Slack between a pipette's pistons and the bar that drives them would spoil small volumes. A clip must hold four piston heads down in their recesses. Datum: the bar's top face, with the origin midway along the four pistons.

- Heads: 2.2 mm across, at x = ±4.5 and ±13.5, y = 0. They stand 0.25 mm above the face.
- Each piston drags with up to 0.5 N in either direction.
- Two 1.6 mm screws with 3 mm heads enter the bar at x = ±9, y = −6.
- The bar's edge is at y = −8.2. The next clip's centre is 36 mm away.
- Other parts rise through the face at y = 0: a 6.2 mm rod at x = 0 and 4.6 mm bushes or shafts at x = ±18.
- Steam at 121 °C.
- Quantity: 15,000 a year.

When the bar goes down, seal drag lifts each head against the clip, so the clip must press with more than 0.5 N. A flat spring does this without bends: the heads stand 0.25 mm proud and lift the fingers by that much. It is blanked and pierced from hard 301 strip, 0.2 mm thick, in one stroke.

The strip is 32 mm long and 4 mm wide, with four fingers 2 mm wide and 5 mm long. The width keeps the inner fingers 0.4 mm clear of the rod. Corners are rounded to 0.5 mm, including the finger roots.

A finger touches the near edge of its head, 2.9 mm from the root. With a rigid root it would press with about 8 N, at 1.5 × 193,000 × 0.2 × 0.25 / 2.9² = 1,700 MPa, which is beyond most hard strip. The strip can twist between its screws, which eases this. Some permanent set is likely, and the force that remains has to be tested.

The model, in CadQuery:

```python
"""Piston clip."""

import cadquery as cq

SCREW_CLEAR = 1.9
PITCH = 9
CLIP_T = 0.2
CLIP_Y = -6
CLIP_W = 4
FINGER_W = 2


def clip_outline():
    """Corners (x, y) of a strip with four fingers."""
    end, root = 1.5 * PITCH + 2.5, CLIP_Y + CLIP_W / 2
    fingers = [
        (k * PITCH + side * FINGER_W / 2, y)
        for k in (1.5, 0.5, -0.5, -1.5)
        for side, y in ((1, root), (1, 1), (-1, 1), (-1, root))
    ]
    return [(-end, root - CLIP_W), (end, root - CLIP_W), (end, root), *fingers, (-end, root)]


clip = (
    cq.Workplane("XY")
    .polyline(clip_outline())
    .close()
    .extrude(CLIP_T)
    .edges("|Z")
    .fillet(0.5)
    .faces(">Z")
    .workplane(origin=(0, 0, 0))
    .pushPoints([(-PITCH, CLIP_Y), (PITCH, CLIP_Y)])
    .hole(SCREW_CLEAR)
)

result = clip
```
